On each front corner of a tracked robot, an arm stands 6 mm off a side plate. A piece is needed to fill that gap and carry the lower wheel's axle. The same piece serves inner and outer plates.

Sizes are in mm, back from the axle and on its level:
- An M8 axle bolt passes at 0.
- M5 bolts come through the side plate at 29 and 46, and screw into the arm.
- At the inner plate only, an M5 screw comes through the plate at -29 and must find a thread here.
- All these bolts slide with the piece in the side plate's slots, to tension the track. At the inner plate a round cam, 20 in diameter, pushes the piece forward from behind. With the axle at 0, the contact must lie at about 56.

A kerb knock puts 900 N upward on the axle at each plate. At the outer plate only the two M5 bolts resist it. Needed: 400 a year, for use in mud and rain.

A flat piece of 6 mm 6061-T6 fills the gap exactly, and the laser cuts it without tooling. The outline is a bar 20 mm wide with round ends, centred on the first and last screws. Its tail therefore ends at 46 + 10 = 56 mm, where the cam pushes.

The worst place is the bolt hole at 29 mm. There the knock gives 900 N x 29 mm = 26 N m. With the 5.5 mm hole taken out, the section modulus is 392 mm³, so the stress is 67 MPa even if the arm gives no help. The alloy yields at 240.

The holes at 29 and 46 are clear, since those bolts thread into the arm. The axle's hole is 8.4 mm. Only the front hole is tapped M5. The piece is symmetrical about its long axis, so it can be turned over for the other side of the robot.

CAD program (CadQuery, mm):

```python
"""Arm packer."""

import cadquery as cq

HOLDER_T, HOLDER_W, HOLDER_SCREWS = 6, 20, (29, 46)
PACKER_SCREW = -HOLDER_SCREWS[0]
CLEAR = {2: 2.4, 3: 3.4, 4: 4.5, 5: 5.5, 6: 6.6, 8: 8.4}

screw_hole = CLEAR[5]
front = PACKER_SCREW

# A bar with round ends from the front screw to the last holder screw
plate = (
    cq.Workplane("XY")
    .center((front + HOLDER_SCREWS[-1]) / 2, 0)
    .slot2D(HOLDER_SCREWS[-1] - front + HOLDER_W, HOLDER_W)
    .extrude(HOLDER_T)
)

result = (
    plate.faces(">Z")
    .workplane(origin=(0, 0, 0))
    .hole(CLEAR[8])
    .pushPoints([(v, 0) for v in HOLDER_SCREWS])
    .hole(screw_hole)
    .pushPoints([(front, 0)])
    .hole(5)
)
```
